This wall closes one side of a battery-powered equipment box and gives quick access for service.

- Origin at the middle of the lower edge; u sideways, v up. The box is 200 mm high, with the adjoining walls' inner faces at u = ±197.
- What must pass: a battery 151 mm long (along u), 65 deep and 98 high over its tabs; a 120 × 90 mm circuit board; a gearmotor 150 mm long with an 86 mm flange.
- Behind the wall: lower rail up to v = 23, upper rail down to v = 160, pillars from u = ±162 outward.
- M4 threads in the rails: u = 0, ±135 at v = 172; u = ±62.5 at v = 14. In the pillars: u = ±188 at v = 14, 93, 172, under outside cover strips.
- Removable cover: 290 × 140 mm, centred on u = 0, v = 91, with M4 screws at u = ±135, v = 45 and 137. It comes off often.
- Indoors, dry; 5 a year.

The battery sets the opening. It has to lift over the lower rail and come straight out, so the window runs from v = 30 to v = 152: 122 mm for a 98 mm battery, clear of both rails. Its 250 mm length leaves room for hands beside the battery and passes the gearmotor lengthwise. The cover overlaps it by 20 mm at the ends and 9 mm above and below.

I cut it from 3.04 mm 5052-H32 by laser, 393.5 × 200 mm, with 10 mm radii in the window's corners.

Threads cut in 3 mm aluminium would wear with a cover that comes off often. Four 5.4 mm holes take pressed-in steel M4 nuts instead, 10 mm outside the window's ends and clear of the pillars. The rail screws are countersunk; the end holes are plain, since the strips above them hold the heads.

CAD program (FreeCAD, mm):

```python
"""Hatch wall."""

import FreeCAD as App
import Part
from FreeCAD import Vector

SHEET = 3.04
CLEAR = {3: 3.2, 4: 4.8, 5: 5.5, 6: 6.6}
SINK = {4: 9.0, 5: 11.2, 6: 13.5}
CLINCH_HOLE = {4: 5.4, 5: 6.4}
WALL_H = 200
WALL_L = 393.5
LOW_ROW, HIGH_ROW = 14, 172
MID_ROW = (LOW_ROW + HIGH_ROW) / 2
HIGH_SCREWS = (-135, 0, 135)
LOW_SCREWS = (-62.5, 62.5)
CORNER_SCREW = 188
HATCH, HATCH_ROW, HATCH_R = (250, 122), 91, 10
COVER_SCREWS = (270, 92)


def grid_of(length, width):
    return [(x * length / 2, y * width / 2) for x in (-1, 1) for y in (-1, 1)]


WALL_SUNK = [(u, HIGH_ROW) for u in HIGH_SCREWS] + [(u, LOW_ROW) for u in LOW_SCREWS]
WALL_PLAIN = [(u, v) for u in (-CORNER_SCREW, CORNER_SCREW) for v in (LOW_ROW, MID_ROW, HIGH_ROW)]
HATCH_WINDOW = ((0, HATCH_ROW), HATCH, HATCH_R)
COVER_HOLES = grid_of(*COVER_SCREWS)
HATCH_NUTS = [(u, HATCH_ROW + v) for u, v in COVER_HOLES]


def cut_round(shape, u, v, d):
    return shape.cut(Part.makeCylinder(d / 2, SHEET, Vector(u, v, 0)))


def cut_sunk(shape, u, v, size):
    """A clearance hole with its 90 degree countersink."""
    shape = cut_round(shape, u, v, CLEAR[size])
    r = SINK[size] / 2
    return shape.cut(Part.makeCone(0, r, r, Vector(u, v, SHEET - r)))


openings = [(u, v, CLINCH_HOLE[4]) for u, v in HATCH_NUTS]

panel = Part.makeBox(WALL_L, WALL_H, SHEET, Vector(-WALL_L / 2, 0, 0))
for u, v in WALL_SUNK:
    panel = cut_sunk(panel, u, v, 4)
for u, v in WALL_PLAIN:
    panel = cut_round(panel, u, v, CLEAR[4])
for u, v, d in openings:
    panel = cut_round(panel, u, v, d)

middle, size, radius = HATCH_WINDOW
corner = Vector(middle[0] - size[0] / 2, middle[1] - size[1] / 2, 0)
window = Part.makeBox(size[0], size[1], SHEET, corner)
upright = [e for e in window.Edges if e.BoundBox.ZLength > SHEET / 2]
window = window.makeFillet(radius, upright)
panel = panel.cut(window)

result = panel
Part.show(result)
```
